A welding positioner's column is a welded box of 10 mm steel plate that carries an arm to one side. This cross wall keeps the box square just below its bearing joint.

- At this height the box is 350 mm wide and 219 mm deep inside.
- The piece's edges at the back and both sides can be reached while the box is built. The front goes on last and closes the box, so that edge cannot be reached.
- Long welds run up the inside corners of the box.
- With the column swung level, payload and arm twist it with about 6 kNm.
- After welding, a fitter works through an opening above. A cable clamp of 130 x 36 x 15 mm has to be passed down by hand to a wall 310 mm lower.
- An opening for cables in the box's back ends 12 mm below the piece's top face.
- Yearly need: 40.

To hold the box square, the piece needs a stiff frame round its edge, and the middle can be open. I cut it from the same 10 mm S355 as the walls. That also keeps it 2 mm clear of the cable opening below.

The outline fills the box, 350 x 219 mm, so it squares the sides during welding. Its four corners are clipped by 12 mm to let the long corner welds pass. It is welded to the back and the two sides, and the front plate simply closes against it.

The window is about 139 x 200 mm, which passes a hand with the 130 mm clamp. It leaves a frame 40 mm wide at front and back and 75 mm at the sides. Its corners have 30 mm radii, so the twist finds no sharp notch. Laser cutting gives the whole shape in one step, with no machining. It leaves sharp edges, though, and the fitter's hand and forearm pass through the window. Its edges are therefore ground 0.5 mm at 45 degrees on both faces before the box is welded and painted; the model leaves this out.

The model, in CadQuery:

```python
"""Column rib middle."""

import math
import cadquery as cq

WALL = 10
COLUMN_HALF, COLUMN_TOP, COLUMN_TOP_DEPTH, COLUMN_DEPTH = 185, 1505, 195, 258
ARM_TOP = 480
COLUMN_RIBS = (ARM_TOP, 790, 1240)
FRONT_SLOPE = math.atan2(COLUMN_DEPTH - COLUMN_TOP_DEPTH, COLUMN_TOP - ARM_TOP)


def front_x(z):
    """The column's front face at height z."""
    return COLUMN_DEPTH - (z - ARM_TOP) * math.tan(FRONT_SLOPE)


def window(size, radius, at=(0, 0)):
    """A rectangle with round corners, as a cutter one wall thick."""
    return (
        cq.Workplane("XY")
        .box(*size, WALL, centered=(True, True, False))
        .edges("|Z")
        .fillet(radius)
        .translate((*at, 0))
    )


front = front_x(COLUMN_RIBS[1]) - WALL / math.cos(FRONT_SLOPE)

half, depth = COLUMN_HALF - WALL, front - WALL
result = (
    cq.Workplane("XY")
    .box(depth, 2 * half, WALL, centered=(False, True, False))
    .edges("|Z")
    .chamfer(12)
    .cut(window((depth - 80, 200), 30, (depth / 2, 0)))
)
```
